Three of these, 120° apart on a gripper, hold a bush from inside its 24 mm bore; at 300 grippers a year that makes 900. Measured from the gripper's axis and the top of its jaws, each jaw is 8 wide, reaches from radius 11 to 27 and has M3 threads at radii 16.5 and 23. The bush starts 42 above the jaws and must be entered by at least 20. Each jaw pushes outward with up to 56 N, draws in by 2 to let go, and has 1 mm of outward travel to spare when it grips. Neighbouring fingers mustn't touch.

An L-shaped piece does this: a foot on the jaw and an upright in the bore. I mill the outline from 6061 flat bar and keep the jaw's width of 8.

The upright's outer face is 11.3 from the axis. Its two edges then lie at √(11.3² + 4²) = 12.0 mm, the bore's radius, so three fingers centre the bush on six lines, which can mark a soft bore. The inner face is at 5. With the jaws drawn in by 2, neighbours still clear each other by about 1 mm.

The upright ends 65 above the jaw, 23 inside the bush, and its tip slopes back by 1.5 to find the bore. At worst 56 N acts 57 mm above the 5 mm foot. On a section 8 × 6.3 that gives 3,190 / 53 = 60 MPa and bends the tip by 0.3 mm, well within the spare travel. A 2.2 mm fillet eases the inside corner.

CAD program (OpenSCAD, mm):

```openscad
// Finger, where it grips: z is the gripper's axis, the jaw lies toward +x, and its top is at z = 107.

$fn = 96;
eps = 0.01;

CLEARANCE = 3.4;  // M3

GRIPPER_END = 102;
JAW_R = [11, 27];
JAW_WIDTH = 8;
JAW_PROUD = 5;
JAW_SCREW_R = [16.5, 23];
FINGER_FOOT = 5;
FINGER_R = [5, 11.3];
FINGER_END = 172;
FINGER_FILLET = 2.2;
FINGER_START = GRIPPER_END + JAW_PROUD;

module finger_profile() {
    heel = FINGER_START + FINGER_FOOT;
    offset(r = -FINGER_FILLET) offset(delta = FINGER_FILLET)
        polygon([
            [FINGER_R[0], FINGER_START],
            [JAW_R[1], FINGER_START],
            [JAW_R[1], heel],
            [FINGER_R[1], heel],
            [FINGER_R[1], FINGER_END - 3],
            [FINGER_R[1] - 1.5, FINGER_END],
            [FINGER_R[0], FINGER_END]
        ]);
}

module finger_holes() {
    for (r = JAW_SCREW_R)
        translate([r, 0, FINGER_START - eps])
            cylinder(d = CLEARANCE, h = FINGER_FOOT + 2 * eps);
}

module finger() {
    difference() {
        rotate([90, 0, 0])
            linear_extrude(height = JAW_WIDTH, center = true)
                finger_profile();
        finger_holes();
    }
}

finger();
```
